- Job: joins the upper arm and hand of an inflatable toy dinosaur, and lets air through to the hand.
- Datum: floor, midway between the feet; x to the tail, y to the toy's right, mm. The arm lies in the plane y = 180.
- Elbow: sewn to a sleeve about 65 high and 68 wide, centred at x = -335, z = 700.
- Wrist: the hand, about 36 high and 38 wide, centred near x = -435, z = 751. Its cloth runs some 12 into the forearm.
- Both seam planes lean 10.4° from upright and are 105 apart.
- Loads: 400 Pa inside. A child may lift the toy by its hand, which is a pull of 15 N.
- 50,000 a year, for indoor use.

Lifting by the hand is the load that counts. Round the wrist, some 116 mm of seam carries 15 N, or 0.13 N/mm. In coated fabric 0.25 mm thick that is about 0.5 MPa, so the lightest sensible cloth will do.

I make the forearm from one flat piece, rolled up and sewn along its length. Coated fabric comes flat and hardly stretches, so it can't be shaped over a former into a closed sleeve. On so thin an arm the long seam is stiff, visible and a little leaky, so it goes on the side toward the body, where it shows least. The piece is cut about 209 mm across at the elbow and 116 mm at the wrist, plus a 6 mm allowance on every edge. The program draws the sleeve as the air holds it, without this seam.

The sleeve narrows steadily from elbow to wrist, with a section of about 48 mm on the way, and rises toward the hand in a gentle curve. The elbow end butts against the upper arm. The wrist end lies over the hand's cloth, so the raw edge of the hand is hidden inside the sleeve.

CAD program (CadQuery, mm):

```python
"""Right forearm. Its origin lies at x = -65, y = 0, z = 557 from the brief's datum, and its x axis falls 10.4 degrees toward the tail."""

import math
import cadquery as cq

CLOTH = 0.25
SEAM = 0.1  # each panel stands back so far from a butt seam; the stitches and the 6 mm allowances are not drawn
FAR = 2000
ARM_Y = 180
ARM = [(-208, 828, -226, 830, 126, 9), (-184, 810, -256, 824, 136, 33), (-183, 756, -284, 784, 158, 47), (-222, 692, -298, 746, 177, 44),
       (-291, 647, -314, 726, ARM_Y, 39), (-359, 678, -339, 737, ARM_Y, 32), (-401, 717, -384, 761, ARM_Y, 24), (-437, 733, -433, 769, ARM_Y, 19),
       (-462, 732, -461, 768, ARM_Y, 17), (-474, 745, -474, 753, ARM_Y, 4)]
HIP_SEAM = (-65, 557, 10.4)
ELBOW = -291  # the elbow seam, measured along the hip seam


def smooth(rows, count):
    """So many rows, on smooth curves through the given ones."""
    steps = [math.dist(a, b) for a, b in zip(rows, rows[1:])]
    rates = [[(v - u) / h for u, v in zip(a, b)] for a, b, h in zip(rows, rows[1:], steps)]
    slopes = [[(p * k + q * h) / (h + k) for p, q in zip(a, b)] for a, b, h, k in zip(rates, rates[1:], steps, steps[1:])]
    first, last = ([1.5 * r - 0.5 * s for r, s in zip(rates[k], slopes[k])] for k in (0, -1))
    slopes = [first, *slopes, last]
    out = []
    for i in range(count):
        s = i * len(steps) / (count - 1)
        k = min(int(s), len(steps) - 1)
        t, h = s - k, steps[k]
        out.append([(1 + 2 * t) * (1 - t) ** 2 * a + t * (1 - t) ** 2 * h * p + t * t * (3 - 2 * t) * b + t * t * (t - 1) * h * q
                    for a, b, p, q in zip(rows[k], rows[k + 1], slopes[k], slopes[k + 1])])
    return out


def around(count):
    """Points round a unit circle."""
    turns = [(k + 0.5) * 2 * math.pi / count for k in range(count)]
    return [(math.cos(t), math.sin(t)) for t in turns]


def oval_ring(ax, az, bx, bz, y, half):
    return [cq.Vector((ax + bx + u * (ax - bx)) / 2, v * half - y, (az + bz + u * (az - bz)) / 2) for u, v in around(12)]


def grown(rings, grow):
    """The rings moved out square to the surface that they span. The first and the last stay flat."""
    out, last = [], len(rings) - 1
    middles = [sum(ring, cq.Vector()) * (1 / len(ring)) for ring in rings]
    for i, ring in enumerate(rings):
        before, after, moved = rings[max(i - 1, 0)], rings[min(i + 1, last)], []
        for k, p in enumerate(ring):
            normal = (ring[(k + 1) % len(ring)] - ring[k - 1]).cross(after[k] - before[k]).normalized()
            normal = normal * math.copysign(1, normal.dot(p - middles[i]))
            if i in (0, last):
                end = (ring[0] - middles[i]).cross(ring[len(ring) // 4] - middles[i]).normalized()
                end = end * math.copysign(1, end.dot(middles[i] - middles[1 if i == 0 else -2]))
                lean = normal.dot(end)
                normal = end + (normal - end * lean) * (1 / (1 + lean))
            moved.append(p + normal * grow)
        out.append(moved)
    return out


def loop(ring):
    """A smooth closed wire through the points, in four quarters."""
    count, quarter = len(ring), len(ring) // 4

    def way(k):
        return ((ring[(k + 1) % count] - ring[k - 1]) * 8 - (ring[(k + 2) % count] - ring[k - 2])) * (1 / 12)

    return cq.Wire.assembleEdges([
        cq.Edge.makeSpline((ring + ring)[k:k + quarter + 1], tangents=[way(k), way((k + quarter) % count)],
                           parameters=list(range(quarter + 1)), scale=False)
        for k in range(0, count, quarter)])


def arm(grow):
    """The inflated arm as a solid in the hip seam's frame, grown all round."""
    x, z, fall = HIP_SEAM
    frame = cq.Location((x, 0, z), (0, 1, 0), fall)
    rings = [oval_ring(*row) for row in smooth(ARM, 28)]
    solid = cq.Solid.makeLoft([loop(ring) for ring in grown(rings, grow)])
    return cq.Workplane(obj=solid.moved(frame.inverse))


# The room between the panel's seams
window = (
    cq.Workplane("YZ", origin=(ELBOW - 105 + SEAM, 0, 0))
    .rect(2 * FAR, 2 * FAR)
    .extrude(105 - 2 * SEAM)
)

left = arm(CLOTH).intersect(window, clean=False).cut(arm(0), clean=False)

result = left.mirror("XZ")
```
